- Design a small claw for the front of a toy robot. It should look like an open two-fingered gripper that points forward; it doesn't have to grip.
- It is held in an eye with a round 4 mm hole, 4.2 mm long and open at both ends. The eye's outer face is the datum, and the claw sits outside it. Nothing should stick out at the eye's inner end.
- Behind the hole's axis, at 9.1 mm, lies the rounded end of a side plate with a 4 mm radius.
- Above, a face plate's lower edge lies 7.6 mm over the axis. A wheel turns 11.3 mm out from the datum.
- A child pushes it in with up to 30 N, can turn it a little, and can pull it out.
- One shape for left and right, 300,000 a year.

The claw is a C with an outer radius of 4.8 mm, joined to a round hub and open to the front over 70 degrees. The fingers are 1.5 mm thick and 5.7 mm wide, stout enough for a child to handle. The outline is symmetrical above and below the axis, so the piece turned over fits the other side.

ABS takes the repeated push fit. The peg is 3.9 mm thick with three lands 0.1 mm over the hole at its root. It is 4.2 mm long and so ends flush with the eye. It is hollow, because a solid peg would draw a sink mark into the hub.

The hub has a 4.5 mm radius, which leaves 0.6 mm to the side plate. It is 6.6 mm wide, well short of the wheel. Two half-round pockets from the outer face thin it to a 1.2 mm floor, with a web left between them. They also hold the piece on the core when the mould opens, and no slide is needed.

CAD program (CadQuery, mm):

```python
"""Claw. Inner face of the hub on z = 0, the claws toward -x."""

import math
import cadquery as cq

DRAFT = 1
LEAN = math.tan(math.radians(DRAFT))
GRIP = 3  # the longest seat that one mould half forms without draft
WALL = 1.2
BITE, PEG_ROOM = 0.1, 0.1  # across: the lands over the hole, and the peg between them under it
LAND_W, LAND_L, LAND_RAMP = 0.7, 1.8, 0.4
FORK_IN = 4.5
FORK_OUT = 8.7
FORK_HOLE = 4
CLAW_PEG_BORE = 2
CLAW_HUB_R, CLAW_HUB_W, CLAW_POCKET_R, CLAW_W = 4.5, 6.6, 3.3, 5.7
CLAW_REACH, CLAW_OUT_R, CLAW_IN_R, CLAW_MOUTH = 5.4, 4.8, 3.3, 70  # the mouth in degrees


def polar(radius, angle, centre=(0, 0)):
    return (centre[0] + radius * math.cos(math.radians(angle)), centre[1] + radius * math.sin(math.radians(angle)))


def turned(profile, arc=360):
    """A solid of revolution about z from (radius, z) points."""
    return cq.Workplane("XZ").polyline(profile).close().revolve(arc, (0, 0, 0), (0, 1, 0))


def lands(d, length, first=30, width=LAND_W):
    """Three lands down -z from z = 0 for a round hole of d, with a ramp at the far end."""
    arc = math.degrees(2 * width / d)
    crest, foot = (d + BITE) / 2, d / 2 - PEG_ROOM
    land = turned([(foot, 0), (crest, 0), (crest, -length), (foot, -length - LAND_RAMP)], arc)
    grip = cq.Workplane("XY")
    for k in range(3):
        grip = grip.add(land.rotate((0, 0, 0), (0, 0, 1), first + 120 * k - arc / 2))
    return grip.combine()


side = (CLAW_HUB_W - CLAW_W) / 2
apex = (-CLAW_REACH + 0.5, 0)
mouth = [
    apex,
    *(polar(2 * CLAW_OUT_R, 180 - CLAW_MOUTH / 2 + CLAW_MOUTH * k / 4, apex) for k in range(5)),
    apex,
]
outline = (
    cq.Sketch()
    .push([(-CLAW_REACH, 0)])
    .circle(CLAW_OUT_R)
    .circle(CLAW_IN_R, mode="s")
    .reset()
    .polygon(mouth, mode="s")
    .circle(CLAW_HUB_R - 0.5)
    .clean()
)
claw = cq.Workplane("XY", origin=(0, 0, side)).placeSketch(outline).extrude(CLAW_W, taper=DRAFT / 2)
hub = cq.Workplane(obj=cq.Solid.makeCone(CLAW_HUB_R, CLAW_HUB_R - 0.08, CLAW_HUB_W))

# two pockets with a wall between them, narrowing downward
pocket = (
    cq.Workplane(cq.Plane((0, 0, CLAW_HUB_W), (1, 0, 0), (0, 0, -1)))
    .placeSketch(cq.Sketch().circle(CLAW_POCKET_R).rect(2 * CLAW_HUB_R, WALL, mode="s"))
    .extrude(CLAW_HUB_W - WALL, taper=DRAFT)
)

# a hollow peg that ends flush with the fork's eye
r, length = (FORK_HOLE - PEG_ROOM) / 2, FORK_OUT - FORK_IN
peg = turned(
    [
        (0, 0),
        (r, 0),
        (r, -GRIP),
        (r - 0.03, 0.15 - length),
        (r - 0.15, -length),
        (CLAW_PEG_BORE / 2, -length),
        (CLAW_PEG_BORE / 2 - length * LEAN, -0.1),
        (0, -0.1),
    ]
)

result = claw.union(hub).cut(pocket).union(peg).union(lands(FORK_HOLE, LAND_L, first=90))
```
